Design the link that joins a rubber suction cup to a robot's gripper and carries the vacuum. Zero is the cup's top face; up is towards the gripper.

- Gripper: G3/8 port, 11 mm deep, 17 mm countersink, 25 mm spot face, no higher than +9 mm. Tightened to 4 N m with a 22 mm open spanner.
- Port seal: a 16.1 × 1.6 mm O-ring.
- Cup: stretchable neck in a stiff ring, bore 17 mm, with a 10.5 mm hole down to -7.2, its mouth widening to 12.5 mm over the top 2.5 mm. Below it is a 14 mm pocket, open at -10.
- The cup is pushed on and peeled off by hand, and must hold 60 N.
- Goods rise to -11 without touching this part.
- Sideways load: 30 N at -13.
- Mass: 12 g at most.
- Washed daily in neutral detergent.
- Our lathe has no face-grooving tool.
- Yearly need: 5,000.

Mass settles the material: 3.6 cm³ weighs 9.6 g in aluminium but 28 g in steel. The part is turned from 25 mm 6061-T6 bar, then black anodised. The thread is cut to 16.55 mm to leave room for the coating.

An 11 mm stem fills the 10.5 mm neck and seals it. At 7.5 mm long, it lets the neck close behind a 13.5 mm barb with a 30° lead-in. The barb ends at -10, 1 mm clear of the goods.

The 24 mm collar has two flats, 22 mm apart. The O-ring groove in its top starts at 16.7 mm across, just outside the thread, so an end mill can cut it in place of the missing lathe tool. Its 1.2 mm depth squeezes the ring about 24 %.

The thinnest stud section is 70 mm². Tightening puts about 1,200 N through it, or 17 MPa. Air leaves by an 8 mm passage and an 11.5 mm bore.

The model, in CadQuery:

```python
"""Fitting. Origin: the middle of the face that bears on the cup."""

from math import radians, tan
import cadquery as cq

HEIGHT = 29
LEAD_IN = 0.3
DRILL_POINT = 118
CUP_H = 13
G_PITCH, G_ANGLE = 1.337, 55
G_MAJOR, G_MINOR = 16.55, 14.92  # stay under the basic 16.662 and 14.950 after anodising
G_ROOT_W = 0.25  # leaves the pitch diameter within class A after anodising
G_RUN_OUT = 1.95  # from the collar's land to where the thread's groove begins
RELIEF_D, RELIEF_L = 14.9, 3
COLLAR_D, COLLAR_H, COLLAR_CHAMFER_H = 24, 6, 2
LAND_D = 21.4
FLATS_AF = 22
BORE_D = 11.5
BORE_DEPTH = 9
AIR_D = 8
STEM_D, STEM_L = 11, 7.5  # from the collar to the barb's shoulder
TAPER_D, TAPER_L = 13, 2.5  # the stem's root fills the neck's lead-in
BARB_D, BARB_L, BARB_ANGLE = 13.5, 2.5, 30  # ends 1 above the work at full stroke
BARB_LAND, BARB_EDGE_R = 0.6, 0.4
GROOVE_INNER_D, GROOVE_W, GROOVE_DEPTH = 16.7, 2, 1.2
FITTING_H = HEIGHT - CUP_H
BARB_TIP_D = BARB_D - 2 * (BARB_L - BARB_LAND) * tan(radians(BARB_ANGLE))


def thread_turn():
    """One right-hand turn of the G3/8 thread's groove, from z = 0."""
    # Crests and roots are flat, where the Whitworth form rounds them
    outer_r = G_MAJOR / 2 + 0.05
    outer_w = G_ROOT_W + (2 * outer_r - G_MINOR) * tan(radians(G_ANGLE / 2))
    path = cq.Workplane(obj=cq.Wire.makeHelix(G_PITCH, G_PITCH, G_MAJOR / 2))
    return (
        cq.Workplane("XZ")
        .polyline([
            (G_MINOR / 2, -G_ROOT_W / 2), (outer_r, -outer_w / 2),
            (outer_r, outer_w / 2), (G_MINOR / 2, G_ROOT_W / 2),
        ])
        .close()
        .sweep(path, isFrenet=True)
    )


turn = thread_turn()
relief_z, bore_z = COLLAR_H + RELIEF_L, FITTING_H - BORE_DEPTH
air_z = bore_z - (BORE_D - AIR_D) / 2 / tan(radians(DRILL_POINT / 2))
tip_z, floor_z = -STEM_L - BARB_L, COLLAR_H - GROOVE_DEPTH
inner_r, outer_r = GROOVE_INNER_D / 2, GROOVE_INNER_D / 2 + GROOVE_W

# Barb, stem, collar, O-ring groove, relief and stud; then down the bore and the air passage
fitting = (
    cq.Workplane("XZ")
    .polyline([
        (AIR_D / 2 + LEAD_IN, tip_z), (BARB_TIP_D / 2, tip_z),
        (BARB_D / 2, -STEM_L - BARB_LAND), (BARB_D / 2, -STEM_L - BARB_EDGE_R),
    ])
    .tangentArcPoint((-BARB_EDGE_R, BARB_EDGE_R))
    .polyline([
        (STEM_D / 2, -STEM_L), (STEM_D / 2, -TAPER_L), (TAPER_D / 2, 0),
        (COLLAR_D / 2, 0), (COLLAR_D / 2, COLLAR_H - COLLAR_CHAMFER_H), (LAND_D / 2, COLLAR_H),
        (outer_r, COLLAR_H), (outer_r, floor_z), (inner_r, floor_z), (inner_r, COLLAR_H),
        (RELIEF_D / 2, COLLAR_H), (RELIEF_D / 2, relief_z), (G_MAJOR / 2, relief_z + (G_MAJOR - RELIEF_D) / 2),
        (G_MAJOR / 2, FITTING_H - LEAD_IN), (G_MAJOR / 2 - LEAD_IN, FITTING_H),
        (BORE_D / 2 + LEAD_IN, FITTING_H), (BORE_D / 2, FITTING_H - LEAD_IN),
        (BORE_D / 2, bore_z), (AIR_D / 2, air_z), (AIR_D / 2, tip_z + LEAD_IN),
    ], includeCurrent=True)
    .close()
    .revolve(360, (0, 0, 0), (0, 1, 0))
)

# Two spanner flats
flats = (
    cq.Workplane("XY")
    .pushPoints([(COLLAR_D / 2, 0), (-COLLAR_D / 2, 0)])
    .rect(COLLAR_D - FLATS_AF, COLLAR_D)
    .extrude(COLLAR_H)
)
fitting = fitting.cut(flats)

# The thread runs from the relief out through the stud's end
first_z = COLLAR_H + G_RUN_OUT
for k in range(int((FITTING_H - first_z) / G_PITCH) + 1):
    fitting = fitting.cut(turn.translate((0, 0, first_z + k * G_PITCH)))

result = fitting
```
